- Holds a hose chain to a robot's arm so that it can neither slide nor turn.
- The chain is a row of rings, 42.6 mm across and 7.5 mm high, at a pitch of 14.2 mm. Between two rings the chain is at most 38.6 mm across.
- The chain is drawn through endwise first, and fixed afterwards. It must come loose again with a hand tool.
- Below is a flat steel seat, 30 mm wide and 20 mm long, 30 mm from the chain's axis. Its edges along the chain are rounded, which leaves 25.2 mm of the width flat. It is 1.2 mm thick, with two 3.2 mm holes 14 mm apart across the chain, for 2.9 × 9.5 mm tapping screws from beneath.
- The chain pulls with up to 20 N.
- Light, and kind to the plastic rings. 6,000 a year.

At 6,000 a year a mould pays for a shape that joins ring, foot and screw bosses in one piece. PA6 is tough, holds tapping screws and doesn't cut into the chain.

The bore is 43.1 mm, 0.25 mm clear of the rings all round. A 2 mm slit between two lugs lets an M3 screw close it: taking up the play needs 0.5 × π = 1.6 mm. Inside, a rib 6.3 mm wide stands in the 6.7 mm gap between two rings and stops the chain from sliding. At 39.6 mm across, it lets a ring pass only while the clip is sprung open, which is to be tried. The clip is 15 mm wide and grips both neighbouring rings.

The foot is cored from both sides to walls of 2.5 mm, so it cools evenly. Faces have 1° of draft from the middle plane, the bore beside the rib 0.7°. The screw holes run across the mould's opening and need two slides.

The model, in build123d:

```python
"""Carrier clip. The chain's axis is Z, and the seat below it lies at x = -30."""

import functools
import math
from dataclasses import dataclass
from build123d import *

LEAD_IN = 0.5
PITCH = {3: 0.5, 4: 0.7, 5: 0.8, 6: 1, 8: 1.25, 12: 1.75}
CLEAR = {3: 3.4, 4: 4.5, 5: 5.5, 6: 6.6, 8: 8.5, 12: 14}
DRILL_POINT = 140
CARRIER_R, LINK_PITCH = 21.3, 14.2
RING_FOOT = -3
RING_TOP = 4.5
LINK_PLAY = 0.2
SADDLE_T = 1.2
CLIP_W, CLIP_WALL, CLIP_FOOT, CLIP_FOOT_W, CLIP_DRAFT = 15, 2.5, 30, 29, 1
CLIP_LUG, CLIP_LUG_T, CLIP_BOLT = 31, 3, 27
CLIP_SLIT, CLIP_PLAY, CLIP_RIB, CLIP_SCREWS, CLIP_BOSS = 2, 0.25, 1.5, 14, 6
TAPPING_L = 9.5
TAPPING_HOLE = 2.3


def tan(angle):
    return math.tan(math.radians(angle))


DOWN = (0, 0, -1)
STANDING = (Align.CENTER, Align.CENTER, Align.MIN)


@dataclass
class Holes:
    """Like holes, each from a point of `at` along `way`. kind: drill, flat (square floor), tap or ream. sink: a chamfer at the mouth."""

    name: str
    kind: str
    d: float
    depth: float
    at: list
    way: tuple = DOWN
    through: bool = False
    fine: float = 0
    sink: float = 0

    @property
    def pitch(self):
        return self.fine or PITCH[self.d]

    @property
    def drill(self):
        """Diameter and depth of the drilled hole."""
        if self.kind == "tap":
            return self.d - self.pitch, self.depth + (0 if self.through else 2.5 * self.pitch)
        if self.kind == "ream":
            return round(self.d - 0.2, 1), self.depth + (0 if self.through else 1)
        return self.d, self.depth


def broken(corners):
    """The points of an outline (r, z); a third number breaks that corner by a chamfer."""
    points = []
    for before, corner, after in zip(corners[-1:] + corners[:-1], corners, corners[1:] + corners[:1]):
        here = Vector(*corner[:2])
        ends = [here + (Vector(*p[:2]) - here).normalized() * corner[2] for p in (before, after)] if len(corner) > 2 else [here]
        points += [(p.X, p.Y) for p in ends]
    return points


def section(corners):
    with BuildSketch(Plane.XZ, mode=Mode.PRIVATE) as sketch:
        with BuildLine():
            Polyline(*broken(corners), close=True)
        make_face()
    return sketch.sketch


def cut_holes(*patterns):
    for holes in patterns:
        d, depth = holes.drill
        point = 0 if holes.through or holes.kind == "flat" else d / 2 / tan(DRILL_POINT / 2)
        pilot = [(d / 2, holes.depth), (d / 2, depth)] if depth > holes.depth else []
        mouth = [(holes.d / 2 + holes.sink, 0)] if holes.sink else []
        outline = section([(0, 0), *mouth, (holes.d / 2, holes.sink), (holes.d / 2, holes.depth), *pilot, (0, depth + point)])
        bit = Solid.revolve(outline.face(), 360, Axis.Z)
        add([Plane(at, z_dir=holes.way) * bit for at in holes.at], mode=Mode.SUBTRACT)


CLIP_HOLES = [
    Holes("saddle screws", "flat", TAPPING_HOLE, TAPPING_L - SADDLE_T + 0.6, [(-CLIP_FOOT, side * CLIP_SCREWS / 2, 0) for side in (-1, 1)], (1, 0, 0)),
    Holes("clamp screw", "flat", CLEAR[3], CLIP_SLIT + 2 * CLIP_LUG_T, [(CLIP_BOLT, CLIP_SLIT / 2 + CLIP_LUG_T, 0)], (0, -1, 0)),
]


@functools.cache
def clip_blank():
    """A slit ring on a cored foot. Its screw draws it round the rings of two links, and its rib stands between them."""
    r, rib = CARRIER_R + CLIP_WALL, (LINK_PITCH + RING_FOOT - RING_TOP) / 2 - LINK_PLAY
    with BuildPart() as clip:
        with BuildSketch():
            Circle(r)
            Rectangle(CLIP_FOOT, CLIP_FOOT_W, align=(Align.MAX, Align.CENTER))
        extrude(amount=CLIP_W / 2, taper=CLIP_DRAFT)
        with BuildSketch():
            Rectangle(CLIP_LUG, CLIP_SLIT + 2 * CLIP_LUG_T, align=(Align.MIN, Align.CENTER))
        extrude(amount=CLIP_W / 2, taper=CLIP_DRAFT)
        with BuildPart(mode=Mode.SUBTRACT):
            with BuildSketch(Plane.XY.offset(CLIP_WALL / 2)):
                Rectangle(CLIP_FOOT - CLIP_WALL, CLIP_FOOT_W - 2 * CLIP_WALL, align=(Align.MAX, Align.CENTER))
            extrude(amount=CLIP_W / 2, taper=-CLIP_DRAFT)
            Cone(r, r - CLIP_W * tan(CLIP_DRAFT), CLIP_W, align=STANDING, mode=Mode.SUBTRACT)
            with GridLocations(0, CLIP_SCREWS, 1, 2):
                Cylinder(CLIP_BOSS / 2, 2 * CLIP_FOOT, rotation=(0, 90, 0), mode=Mode.SUBTRACT)
        with BuildSketch():
            Rectangle(CLIP_LUG + 1, CLIP_SLIT, align=(Align.MIN, Align.CENTER))
        extrude(amount=CLIP_W / 2, taper=-CLIP_DRAFT, mode=Mode.SUBTRACT)
        bore, crest, flare = CARRIER_R + CLIP_PLAY, CARRIER_R - CLIP_RIB, rib * tan(CLIP_DRAFT)
        revolve(section([(0, 0), (crest, 0), (crest + flare, rib), (bore, rib), (bore + flare, CLIP_W / 2, LEAD_IN), (r - 1, CLIP_W / 2), (r - 1, CLIP_W), (0, CLIP_W)]), Axis.Z, mode=Mode.SUBTRACT)
        mirror(about=Plane.XY)
    return clip.part


with BuildPart() as clip:
    add(clip_blank())
    cut_holes(*CLIP_HOLES)

result = clip.part
```
